We need the small moving plate that links a spring to the belt-tension roller of a quadcopter's track. An M3 screw through it clamps it to the end of a 6 mm spacer on the roller's axle; take that contact as z = 0, outward positive, and the screw as centre. Just 0.3 mm below lies a fixed guide leg, 12 mm wide and 2.7 mm thick down to the frame plate, along which the axle travels 1.5 mm up and 4 mm down. The plate must not turn on its screw. A spring with 0.5 mm wire hooks on 5.5 mm below the screw and pulls down with up to 4.3 N; it has to stay on when the craft lands or tips over. Conditions are dusty and damp, and twenty are used each year.

What could go wrong is the plate twisting on its single screw or the spring jumping off. Two lips settle the first: they reach 2.7 mm down on both sides of the guide leg, in a channel 12.6 mm wide, so the plate runs along the leg with 0.3 mm of play per side.

A headed peg settles the second. Its neck is 2.4 mm thick and 1 mm high, room for the 0.5 mm wire, and the 3.4 mm head above keeps the hook on.

The plate is 16 × 12.5 mm and 2.5 mm thick over the leg, with a 3.4 mm hole for the screw. Lips and peg stand on opposite faces, which would take two set-ups on a mill for a piece that carries 4 N. Sintered PA12 gives both in one go, slides dry on the guide and needs no finish against damp.

The part in build123d (millimetres):

```python
"""Tension slider. z = 0 lies on the spacer's end, just clear of the guide, whose leg runs between the two lips."""

from build123d import *

UP = (Align.CENTER, Align.CENTER, Align.MIN)
DOWN = (Align.CENTER, Align.CENTER, Align.MAX)
M3_WIDE = 3.4
EDGE_BREAK = 0.3
GUIDE_WIDE = 12
GUIDE_T = 2.7
SLIDER_W, SLIDER_H, SLIDER_TOP, SLIDER_T = 16, 12.5, 5, 2.5
SLIDE_PLAY = 0.3
PEG_D, PEG_HEAD_D, PEG_NECK, PEG_DROP = 2.4, 3.4, 1, 5.5


def spring_peg():
    """Stands on z = 0; the spring's hook lies under its head."""
    with BuildPart() as peg:
        with Locations((0, 0, PEG_NECK)):
            Cylinder(PEG_HEAD_D / 2, 1, align=UP)
        chamfer(peg.edges().group_by(Axis.Z)[-1], EDGE_BREAK)
        Cylinder(PEG_D / 2, PEG_NECK, align=UP)
    return peg.part


peg = spring_peg()
with BuildPart() as slider:
    with BuildSketch(Plane.XY.offset(-GUIDE_T)):
        with Locations((0, SLIDER_TOP - SLIDER_H / 2)):
            RectangleRounded(SLIDER_W, SLIDER_H, 2)
    extrude(amount=GUIDE_T + SLIDER_T)
    chamfer(slider.edges().group_by(Axis.Z)[-1], EDGE_BREAK)
    Box(GUIDE_WIDE + 2 * SLIDE_PLAY, 2 * SLIDER_H, GUIDE_T, align=DOWN, mode=Mode.SUBTRACT)
    Hole(M3_WIDE / 2)
    with Locations((0, -PEG_DROP, SLIDER_T)):
        add(peg)

result = slider.part
```
